- First gear of a toy car's wheel drive, on the motor's shaft.
- Datum: the free end of the shaft; distances run toward the motor.
- Shaft: smooth steel, 2 mm, 9.5 long from the motor's face.
- Mating wheel: 26 teeth, module 0.5, 20°, profile shift -0.3, centre 9.0 from the shaft. Its teeth lie from -0.3 to 2.2.
- Ratio to that wheel: 2.6 to 1.
- A wall of the gear case stands at 7.5; on the other side a rib stands 1.2 beyond the shaft's end.
- 9,000 rpm, up to 2.6 mN m when the car stalls; greased once.
- Fitted with a hand press, without a depth gauge.
- 200,000 a year, two in each car.

A ratio of 2.6 against 26 teeth gives 10 teeth. So few would leave thin roots, so the profile is shifted out by 0.3 module, which matches the wheel's shift at the 9.0 mm centre distance.

The stall torque puts 2.6 / 2.5 = 1 N on a tooth. Acetal carries that easily and runs well on another moulded gear.

The shaft is smooth, so the grip must come from the fit: a 1.95 mm bore on 2 mm steel, over the full 4.8 mm. The mesh needs only 2.2 mm of this length; the rest is for grip. About 1 mm of plastic remains between bore and tooth root.

The bore runs right through and has a lead-in on the motor side. The worker presses until the ram meets the shaft's end, which sets the depth.

The part in build123d (millimetres):

```python
"""Motor pinion. Pressed on until the ram meets the shaft's end."""

from math import acos, copysign, cos, degrees, pi, radians, sin, tan
from build123d import *

DRAFT = 0.8
SMOOTH_FIT = 1.95
LEAD_IN = 0.3
MODULE = 0.5
PINION = 10
SHIFT = 0.3
BACKLASH = 0.16
WORM_TEETH = 24
CUT = Mode.SUBTRACT


def polar(r, angle, about=(0, 0)):
    return (about[0] + r * cos(radians(angle)), about[1] + r * sin(radians(angle)))


def post(at, d, z0, z1, on=Plane.XY, taper=DRAFT):
    """A round of diameter d at height z0, narrowing by the taper toward z1."""
    base, h = Plane(on.from_local_coords((*at, z0)), z_dir=on.z_dir * (z1 - z0)), abs(z1 - z0)
    return Solid.make_cone(d / 2, d / 2 - h * tan(radians(taper)), h, base) if taper else Solid.make_cylinder(d / 2, h, base)


def twins(*shapes):
    return [*shapes, *(s.mirror(Plane.YZ) for s in shapes)]


def holes(spots, d, mouth, end, on=Plane.XY, taper=0, twin=False):
    solids = [post(at, d, mouth, end, on, taper) for at in spots]
    add(twins(*solids) if twin else solids, mode=CUT)


def lead_ins(spots, d, mouth, way, on=Plane.XY, twin=False):
    """Chamfers the mouth of holes of diameter d, which run on that way (1 or -1)."""
    holes(spots, d + 2 * LEAD_IN, mouth, mouth + 1.2 * way * LEAD_IN, on, 45, twin)


def bores(spots, d, mouth, end, on=Plane.XY, twin=False):
    """Straight holes with a lead-in at the mouth."""
    holes(spots, d, mouth, end, on, 0, twin)
    lead_ins(spots, d, mouth, copysign(1, end - mouth), on, twin)


def gear_sketch(teeth, module=MODULE):
    """Involute teeth, 20 degrees, the first on +x. Pinions are shifted out and wheels in."""
    shift, pitch = SHIFT if teeth == PINION else 0 if teeth == WORM_TEETH else -SHIFT, module * teeth / 2
    base, tip, root = pitch * cos(radians(20)), pitch + module * (0.95 + shift), pitch - module * (1.25 - shift)
    involute = lambda r: tan(acos(base / r)) - acos(base / r)
    half = lambda r: degrees((pi / 2 + 2 * shift * tan(radians(20)) - BACKLASH / 2) / teeth + involute(pitch) - involute(max(r, base)))
    edges = []
    for k in range(teeth):
        flank = lambda side, k=k: [polar(r, 360 * k / teeth + side * half(r)) for r in (root, max(root + 0.6 * (tip - root), pitch), tip)]
        up, down = flank(-1), flank(1)[::-1]
        edges += [Edge.make_three_point_arc(*up), Edge.make_line(up[-1], down[0]), Edge.make_three_point_arc(*down), Edge.make_line(down[-1], flank(-1, k + 1)[0])]
    return Face(Wire(edges))


def teeth(count, z0, z1, module=MODULE):
    extrude(Pos(0, 0, z0) * gear_sketch(count, module), z1 - z0, dir=(0, 0, 1))


with BuildPart() as gear:
    teeth(PINION, 0, 4.8)
    bores([(0, 0)], SMOOTH_FIT, 4.8, -1)

result = gear.part
```
